This tube is a battery module's pressure hull: 800 mm long, 190.5 mm outside, with 3.07 MPa of sea water round it and air inside. Measure x from its aft face.

Each end takes a sealed cap in a 165 H8 bore, 32 mm deep; the cap's first 11 mm are 166.3 across, with three radial M4 screws 6.5 mm in, at 60, 180 and 300° from the top. Clamp shoes, 58 mm wide over each joint, pull on a 17 mm flange of radius 90.5 with a 20° flank down to 86.5.

Cells on 8 mm discs, 160.2 mm across, slide in from aft; the discs starting at x = 111, 348, 434 and 671 need support.

Outside: handle screws M5 at 350.5 and 465.5, 13 mm either side of the top; belly rail screws M4 at 110, 350, 470 and 680; to port, an M4 anode screw at 350.5 and an M16 valve at 465.5. Weight matters. We need 60 a year.

Buckling decides this tube. A plain 4 mm wall of 6061-T6 gives way near 3.2 MPa, hardly above the load. I keep 4 mm and leave five ring frames inside, bored to radius 80.5. The longest bay is then 223 mm and buckles near 10.9 MPa. Hoop stress is 3.07 × 95.25 / 4 = 73 MPa.

The frames stand where something needs them. They carry the four discs with 0.4 mm of radial play, and are 14.75 mm deep, so every M4 and M5 thread stays blind. Only the valve's hole reaches the dry inside, under a flat spot face for its seal. Chamfers of 3 mm on the frames lead the stack in.

It is turned from thick tube in two chuckings that meet in a middle bay, where a small step does no harm. The O-ring bores are held to H8 and Ra 0.8. Anodising and paint keep the sea off; the anode's seat stays bare.

The part in FreeCAD (millimetres):

```python
"""Battery hull."""

import math
import FreeCAD as App
import Part
from FreeCAD import Vector

HULL_R = 95.25
DRY_WALL = 4
FRAME_R, FRAME_LEAD = 80.5, 3  # inside the ring frames, which also take the blind screws, and their lead-ins
JOINT_TAIL = 720
JOINT_BATTERY = 1520
BATTERY_L = JOINT_BATTERY - JOINT_TAIL
TOP = 0
BELLY = 180
PORT = 270
PITCH = {3: 0.5, 4: 0.7, 5: 0.8, 6: 1, 10: 1, 12: 1, 16: 1.5, 18: 1}  # fine pitches from M10 up
CLEAR = {3: 3.4, 4: 4.5, 5: 5.5}
SUNK = {3: 6.9, 4: 9.3, 5: 11.5}  # countersinks for ISO 10642
EDGE = 0.5  # lead-in chamfers
MOUTH_R, MOUTH_L = 83.25, 12  # relief, so that the O-rings clear the screw holes
SEAT_R, SEAT_L, LAND_L = 82.5, 32, 37  # 165 H8 bore, its shoulder, and the end of the thick wall
CAP_SCREW_X = 6.5
CAP_SCREW_ANGLES = (60, 180, 300)
VALVE_X = 465.5  # the battery's relief valve, on the port side
ANODE_SPOTS = {"navigation": (166.5, PORT), "battery": (350.5, PORT), "electronics": (263, 300), "sensor": (80, PORT)}  # station in the hull, angle
WIDE, NARROW = 58, 36
FLANGE_L = {WIDE: 17, NARROW: 8}
FLANGE_R, GROOVE_R, FLANK = 90.5, 86.5, 20
BAND_PLAY = 0.5
HANDLE_PITCH = 115
FOOT_SCREW_Y = 13
FOOT_THREAD = 8.5
BATTERY_HANDLE_X = 408
BLIND_M4 = 8.5
SPOT_D, SPOT_DEPTH, PORT_SPOT_D, PORT_SPOT_DEPTH = 19, 0.6, 25, 1  # spot faces for the anode and for the M16 valve
BATTERY_FRAMES = ((104, 120), (343, 358), (433, 444), (454, 477), (670, 686))
HOLDER_EDGE = 1
RAIL_SCREW_X = (110, 350, 470, 680)


def around(x, angle, r=HULL_R, y=0):
    """On a cylinder of radius r, with z pointing outward at that angle; y shifts it sideways along the skin."""
    turn = App.Placement(Vector(x, 0, 0), App.Rotation(Vector(1, 0, 0), angle))
    return turn * App.Placement(Vector(0, y, math.sqrt(r * r - y * y)), App.Rotation())


FLIP = App.Rotation(Vector(0, 0, 1), 180)
MOUTH_HOLES = [around(CAP_SCREW_X, a, FLANGE_R) for a in CAP_SCREW_ANGLES]
VALVE_SPOT = around(VALVE_X, PORT, HULL_R - PORT_SPOT_DEPTH)
ANODE_SEATS = {hull: around(x, angle, HULL_R - SPOT_DEPTH) for hull, (x, angle) in ANODE_SPOTS.items()}
RAIL_HOLES_IN_HULL = [around(x, BELLY) for x in RAIL_SCREW_X]


def handle_feet(x):
    return x - HANDLE_PITCH / 2, x + HANDLE_PITCH / 2


def foot_holes(stations):
    return [around(x, TOP, y=s * FOOT_SCREW_Y) for x in stations for s in (-1, 1)]


def fore_end(length, places):
    """The places of a hull's aft end, carried to its fore end."""
    return [App.Placement(Vector(length, 0, 0), FLIP) * p for p in places]


def mirrored(profile, length):
    return [(length - x, r) for x, r in reversed(profile)]


def band_seat(width):
    """From a joint's face: the flange, its sloped flank, and the groove up to the skin."""
    flank = (FLANGE_R - GROOVE_R) * math.tan(math.radians(FLANK))
    end = width / 2 + BAND_PLAY
    return [(0, FLANGE_R), (FLANGE_L[width], FLANGE_R), (FLANGE_L[width] + flank, GROOVE_R), (end, GROOVE_R), (end, HULL_R - EDGE), (end + EDGE, HULL_R)]


def mouth(depth=SEAT_L, lead=0):
    return [(0, MOUTH_R + EDGE), (EDGE, MOUTH_R), (MOUTH_L, MOUTH_R), (MOUTH_L + 2, SEAT_R), (depth, SEAT_R), (depth, FRAME_R + lead), (depth + lead, FRAME_R)]


def bays(start, frames, end, wall=DRY_WALL):
    """The thin-walled stretches between ring frames: (from, to, radius)."""
    edges = [start, *(x for frame in frames for x in frame), end]
    return [(a, b, HULL_R - wall) for a, b in zip(edges[::2], edges[1::2]) if b > a]


def lead_ins(start, frames, end):
    """The chamfers at both ends of the bays, each from a frame's bore outward."""
    edges = [start, *(x for frame in frames for x in frame), end]
    return [[(x - (-1) ** k * FRAME_LEAD, FRAME_R), (x, FRAME_R + FRAME_LEAD)] for k, x in enumerate(edges)]


def bay_profile(grooves, leads):
    """The inside along the bays, with their lead-ins."""
    points = []
    for (a, b, r), aft, fore in zip(grooves, leads[::2], leads[1::2]):
        points += [*aft, (a, r), (b, r), *reversed(fore)]
    return points


BATTERY_OUTSIDE = band_seat(WIDE) + mirrored(band_seat(WIDE), BATTERY_L)
BATTERY_MOUTH = mouth(lead=HOLDER_EDGE)  # the cell stack enters aft
BATTERY_BAYS, BATTERY_LEADS = (cut(LAND_L + 2, BATTERY_FRAMES, BATTERY_L - LAND_L) for cut in (bays, lead_ins))
BATTERY_INSIDE = BATTERY_MOUTH + bay_profile(BATTERY_BAYS, BATTERY_LEADS) + mirrored(mouth(), BATTERY_L)


def half_section(outside, inside):
    """The face between two turned profiles."""
    points = [*outside, *reversed(inside), outside[0]]
    edges = [
        Part.LineSegment(Vector(*a, 0), Vector(*b, 0)).toShape()
        for a, b in zip(points, points[1:])
        if math.dist(a, b) > 1e-6
    ]
    return Part.Face(Part.Wire(edges))


def drill_point(d):
    return d / 2 / math.tan(math.radians(59))


def bore(*steps, point=False, sunk=None, above=1.5):
    """A hole down z in steps of (diameter, depth); it starts a little above a curved face."""
    points, top = [(above, 0)], above
    if sunk:
        points += [(above, sunk / 2), (0, sunk / 2)]
        top = (steps[0][0] - sunk) / 2
    for d, depth in steps:
        points += [(top, d / 2), (-depth, d / 2)]
        top = -depth
    points.append((top - drill_point(steps[-1][0]) * point, 0))
    face = Part.Face(Part.makePolygon([Vector(r, 0, z) for z, r in [*points, points[0]]]))
    solid = face.revolve(Vector(0, 0, 0), Vector(0, 0, 1), 360)
    return solid.rotated(Vector(0, 0, 0), Vector(0, 0, 1), 10)


def tap_drill_depth(d, depth):
    return depth + 2 * PITCH[d]


def blind_thread(d, depth):
    """A blind metric thread, with the tap drill's hole running on under it."""
    return bore((d, depth), (d - PITCH[d], tap_drill_depth(d, depth)), point=True)


def placed(tool, places):
    return [tool.transformed(p.toMatrix()) for p in places]


def anode_seat(hull):
    """A spot face that stays bare, and the anode's thread"""
    tool = bore((SPOT_D, 0), (4, BLIND_M4), (4 - PITCH[4], tap_drill_depth(4, BLIND_M4)), point=True)
    return placed(tool, [ANODE_SEATS[hull]])


def countersunk(d, depth):
    return bore((CLEAR[d], depth), sunk=SUNK[d])


hull = half_section(BATTERY_OUTSIDE, BATTERY_INSIDE).revolve(Vector(0, 0, 0), Vector(1, 0, 0), 360)
holes = [
    *placed(countersunk(4, 9), MOUTH_HOLES + fore_end(BATTERY_L, MOUTH_HOLES)),
    *placed(blind_thread(5, FOOT_THREAD), foot_holes(handle_feet(BATTERY_HANDLE_X))),
    *placed(blind_thread(4, BLIND_M4), RAIL_HOLES_IN_HULL),
    *placed(bore((PORT_SPOT_D, 0), (16, HULL_R - FRAME_R)), [VALVE_SPOT]),
    *anode_seat("battery"),
]

result = hull.cut(holes)
Part.show(result)
```
